- Purpose: turning the lower roll of a small slip roll, held in a bench vise, by hand at about 30 rpm.
- Datum: the shaft's outer end, on its axis.
- Shaft: 14.95 mm, standing 34 mm out of a side plate. Its key, 5 × 5 × 20 mm, is centred 14.5 mm in from the end and reaches 9.5 mm from the axis.
- Grip spindle: parallel to the shaft, M8 thread 12 mm long, with a 10 mm collar that seats level with the shaft's end. It carries a grip of 18 mm diameter.
- Bench: 168.5 mm below the axis. Leave at least 32 mm under the grip for knuckles.
- A bush of 20 mm diameter, its axis 30 mm above the shaft's, reaches to 23 mm from the datum. The crank must pass it.
- Torque: 14 N m at worst; aim for 100 N or less at the hand.
- Dry, unheated workshop. 2,000 a year.

Hand force asks for a long throw and the bench for a short one. At 127 mm the grip clears the bench by 168.5 − 127 − 9 = 32.5 mm, and the hand needs 14/0.127 = 110 N. A throw of 140 would meet the 100 N but leave only 19.5 mm for knuckles, so I accept the miss.

Grey iron is strong enough: beside the hub the arm sees 110 × 111 / (11 × 26.4²/6), about 10 MPa. Sand casting gives hub and tapered arm in one piece, with 1.5° of draft. The bore and spindle seat are machined in one set-up, which keeps them parallel.

The hub is 32 in diameter and 29 long. It clears the bush by 4.6 mm and the plate by 5, and leaves 5.8 mm over the keyway for an M5 set screw that presses on the key. The arm is 12.5 thick, so the spindle's thread ends inside it. A panel 1.5 deep is sunk in its outer face. The casting is painted.

The part in CadQuery (millimetres):

```python
"""Crank."""

from math import acos, cos, degrees, radians, sin, tan
import cadquery as cq

EDGE = 0.5  # chamfer on the bore's inner end
DRAFT = 1.5  # sand castings
JOURNAL_D = 15
CAST_FILLET = 3
KEYWAY_DEPTH = {4: 1.8, 5: 2.3}
THROW = 127
HUB_D = 32
HUB_L = 29
ARM_T, ARM_END_D, ARM_EDGE_R = 12.5, 18, 2
ARM_ROOT_W = 28
PANEL_DEPTH, PANEL_RIM, PANEL_R, PANEL_DRAFT = 1.5, 4.5, 3, 45  # sunk in the arm's outer face
CRANK_KEY = 5
SET_SCREW_M = 5
SPINDLE_M = 8


def polar(radius, angle):
    return radius * cos(radians(angle)), radius * sin(radians(angle))


def keyed_bore(bore, key):
    """A bore with its DIN 6885 keyway toward +x."""
    reach = bore / 2 + KEYWAY_DEPTH[key]
    return cq.Sketch().circle(bore / 2).push([(reach / 2, 0)]).rect(reach, key).reset().clean()


def arm_points(rim=0):
    """Points of the arm's outline at the root and the end, set in by the rim."""
    flare = degrees(acos((ARM_ROOT_W - ARM_END_D) / 2 / THROW))
    root = [polar(ARM_ROOT_W / 2 - rim, -90 + s * flare) for s in (-1, 1)]
    end = [polar(ARM_END_D / 2 - rim, -90 + s * flare) for s in (-1, 0, 1)]
    return root, [(x, y - THROW) for x, y in end]


def crank_casting():
    """Its origin is on the outer face, in the bore; the arm hangs toward -y."""
    # Tapered arm
    root, end = arm_points()
    arm = (
        cq.Workplane("XY")
        .moveTo(*end[2])
        .lineTo(*root[1])
        .lineTo(*root[0])
        .lineTo(*end[0])
        .threePointArc(end[1], end[2])
        .close()
        .extrude(-ARM_T, taper=DRAFT)
        .faces("<Z")
        .edges("not >Y")
        .fillet(ARM_EDGE_R)
    )
    # Hub, blended into the arm
    hub = cq.Solid.makeCone(
        HUB_D / 2 - HUB_L * tan(radians(DRAFT)), HUB_D / 2, HUB_L, pnt=cq.Vector(0, 0, -HUB_L)
    )
    casting = (
        arm.union(cq.Workplane(obj=hub))
        .edges(cq.selectors.BoxSelector((-HUB_D / 2, -HUB_D / 2 - 1, -ARM_T - 0.5), (HUB_D / 2, -5, -1)))
        .fillet(CAST_FILLET)
        .edges(">Z or <Z")
        .fillet(ARM_EDGE_R)
    )
    # Sunk panel between the hub and the spindle's boss
    root, end = arm_points(PANEL_RIM)
    panel = (
        cq.Sketch()
        .polygon([end[2], root[1], root[0], end[0], end[2]])
        .circle(HUB_D / 2, mode="s")
        .push([(0, -THROW)])
        .circle(ARM_END_D / 2, mode="s")
        .reset()
        .vertices()
        .fillet(PANEL_R)
        .reset()
    )
    return casting.cut(cq.Workplane("XY").placeSketch(panel).extrude(-PANEL_DEPTH, taper=PANEL_DRAFT))


crank = (
    crank_casting()
    .pushPoints([(0, 0)])
    .hole(JOURNAL_D)
    .faces("<Z")
    .edges(cq.selectors.RadiusNthSelector(0))
    .chamfer(EDGE)
)
crank = crank.cut(cq.Workplane("XY").placeSketch(keyed_bore(JOURNAL_D, CRANK_KEY)).extrude(-HUB_L))
# Thread of the set screw, over the key
set_screw = (
    cq.Workplane("YZ")
    .workplane(offset=JOURNAL_D / 2 + KEYWAY_DEPTH[CRANK_KEY])
    .center(0, -HUB_L / 2)
    .circle(SET_SCREW_M / 2)
    .extrude(HUB_D)
)
crank = crank.cut(set_screw).pushPoints([(0, -THROW)]).hole(SPINDLE_M)

result = crank
```
